The work table of a seam sealing machine rests on two supports. This one joins its right end to the machine's column.
- Datum: the column's front face and left edge, and the underside of the table's rails.
- Column: M6 threads 22 right of the edge, 31 and 135 below the rails.
- Table: a 19 mm wide end rail lies on the part. M6 screws enter it from below, 18.5 right of the edge, 135 and 246 in front of the column.
- A web plate, 4.76 thick, is welded into the inner corner. It reaches 246 in front of the column and 156 below the rails, its left face 38 right of the edge.
- Load: 200 N on the table's right front corner puts 200 × 890 / 857 = 208 N on this support, 286 in front of the column.
- The table must be levelled by 5 up or down.
- Knees and cloth pass underneath.
- 300 pieces a year.

Two faces at right angles are needed, one on the column and one under the rail. A strap of 4.76 mm S235, laser-cut and bent once, gives both. It is powder coated together with its web.

The strap is 48 mm wide, with legs of 258 and 158 mm. Alone it would be too weak: 208 N × 276 mm at the root of the long leg, over 48 × 4.76² / 6 = 181 mm³, makes 317 MPa, and S235 yields at 235. So the web carries the bending, and the strap supplies flange and screw faces.

The upright leg reaches 127 mm below the upper screw. That keeps the screw's pull to 208 × 286 / 127 = 470 N.

Slots of 6.6 × 16.6 mm let the table move 5 mm up or down. They sit 4 mm left of the strap's middle, which leaves 10 mm between washers and web. The table's screws are countersunk from below, so their heads catch neither cloth nor knees. Square corners on the strap still would, as the front two lie only 28 mm behind the table's front edge. So all four are rounded to R10 in the laser-cut blank, and their edges broken like the rest. The web's foot still stands on the strap, 1.6 mm above the rounded edge.

The model, in build123d:

```python
"""Right table bracket."""

import math
from build123d import *

X, Y, Z = Vector(1, 0, 0), Vector(0, 1, 0), Vector(0, 0, 1)
CUT = Mode.SUBTRACT


def facing(at, way, turn=0):
    """A place whose z points along way, turned about it."""
    way = Vector(way)
    across = Y if abs(way.X) > 0.9 else X
    return Location(Plane(at, x_dir=across - way * way.dot(across), z_dir=way)) * Rot(0, 0, turn)


PLATE = 4.76
EDGE_BREAK, SHORT_EDGE = 0.2, 25  # chamfer of the long cut edges, which runs on round bends and corners; slots and screw holes stay sharp
FRONT = -30
TABLE_Z = 745
BOARD = 22
LAMINATE = 1
RAIL_H = 19.05
RAIL_X = (-404, 809)
RAIL_Y = (-276, -165)
RAIL_Z = TABLE_Z - LAMINATE - BOARD - RAIL_H
RIGHT_BRACKET_X, BRACKET_W = 826, 48
END_RAIL_X = (RAIL_X[0] - RAIL_H / 2, RAIL_X[1] + RAIL_H / 2)
RIGHT_BRACKET_SCREWS = (568, 672)
RIGHT_STRAP = (258, 158)
RIGHT_SLOT_X = -4
CORNER_R = 10  # of the strap's four corners, which knees and cloth meet


def span(size):
    return size if isinstance(size, tuple) else (-size / 2, size / 2)


def outline(*points):
    """A face through corners (u, v) or (u, v, radius)."""
    corners, path = [Vector(p[0], p[1]) for p in points], []
    for k, (corner, point) in enumerate(zip(corners, points)):
        if len(point) < 3 or not point[2]:
            path.append([corner])
            continue
        back, on = (corners[k - 1] - corner).normalized(), (corners[(k + 1) % len(corners)] - corner).normalized()
        half = math.acos(back.dot(on)) / 2
        leg = point[2] / math.tan(half)
        path.append([corner + back * leg, corner + (back + on).normalized() * point[2] * (1 / math.sin(half) - 1), corner + on * leg])
    edges = []
    for here, there in zip(path, path[1:] + path[:1]):
        if len(here) == 3:
            edges.append(Edge.make_three_point_arc(*here))
        if (there[0] - here[-1]).length > 1e-6:
            edges.append(Edge.make_line(here[-1], there[0]))
    return Face(Wire(edges))


def oblong(u, v, radius=0):
    (u0, u1), (v0, v1) = span(u), span(v)
    return outline((u0, v0, radius), (u1, v0, radius), (u1, v1, radius), (u0, v1, radius))


def slot(u, v, d, along_u=0, along_v=0):
    return oblong((u - (d + along_u) / 2, u + (d + along_u) / 2), (v - (d + along_v) / 2, v + (d + along_v) / 2), d / 2)


def folded(thickness, *points):
    """The section of a bent sheet that lies to the left of the points; a third number is a bend's inner radius."""
    corners, near, far = [Vector(p[0], p[1]) for p in points], [], []
    ways = [(b - a).normalized() for a, b in zip(corners, corners[1:])]
    for corner, point, before, after in zip(corners, points, ways[:1] + ways, ways + ways[-1:]):
        other = corner + Z.cross(before + after) * (thickness / (1 + before.dot(after)))
        turn, inner = before.cross(after).Z, point[2] if len(point) > 2 else thickness
        radii = (0, 0) if abs(turn) < 1e-9 else (inner + thickness, inner) if turn > 0 else (inner, inner + thickness)
        near.append((corner.X, corner.Y, radii[0]))
        far.append((other.X, other.Y, radii[1]))
    return outline(*near, *far[::-1])


def prism(face, axis, size, mode=Mode.ADD, at=Location()):
    """Extrudes a face along X (u, v are y, z), Y (x, z) or Z (x, y)."""
    start, end = span(size)
    plane = Plane.YZ if axis is X else Plane.XZ if axis is Y else Plane.XY
    extrude(face.moved(at * Pos(axis * start) * Location(plane)), amount=end - start, dir=way_of(at, axis), mode=mode)


def turned(*points, at=Location(), mode=Mode.ADD):
    """Revolves corners (radius, z) about z."""
    revolve(outline(*points).moved(at * Location(Plane.XZ)), Axis.Z.located(at), mode=mode)


def countersinks(d, places, way, depth):
    """Clearance holes for ISO 10642 screws."""
    for at in places:
        turned((0, 0), (1.12 * d, 0), (0.55 * d, 0.57 * d), (0.55 * d, depth), (0, depth), at=facing(at, way), mode=CUT)


def way_of(place, way):
    return (place * Pos(way)).position - place.position


def bracket_strap(reach, drop, x, screws, bolt_x, wall_y):
    """The origin is on the column's front face, level with the underside of the rails, at the strap's middle: 26 right of the column's left edge. The table lies towards -y."""
    prism(folded(PLATE, (0, -drop), (0, 0), (-reach, 0)), X, BRACKET_W)
    for z in screws:
        prism(slot(x, z - RAIL_Z, 6.6, along_v=10), Y, (-PLATE, 0), CUT)
    countersinks(6, [(bolt_x, y - wall_y, -PLATE) for y in RAIL_Y], Z, PLATE)


def break_edges(part, by, longer=SHORT_EDGE):
    """Chamfers the square edges of a cut sheet."""
    normals = {}
    for face in part.faces():
        for edge in face.edges().filter_by(lambda edge: edge.length > longer):
            normals.setdefault(edge, []).append(face.normal_at(edge @ 0.5))
    if by:
        chamfer([edge for edge, sides in normals.items() if abs(sides[0].dot(sides[-1])) < 0.5], by)


edge_break = EDGE_BREAK

with BuildPart() as piece:
    bracket_strap(*RIGHT_STRAP, RIGHT_SLOT_X, RIGHT_BRACKET_SCREWS, END_RAIL_X[1] - RIGHT_BRACKET_X, FRONT)
    fillet(piece.edges().filter_by(Axis.Y).group_by(Axis.Z)[0] + piece.edges().filter_by(Axis.Z).group_by(Axis.Y)[0], CORNER_R)
    break_edges(piece.part, edge_break)

result = piece.part
```
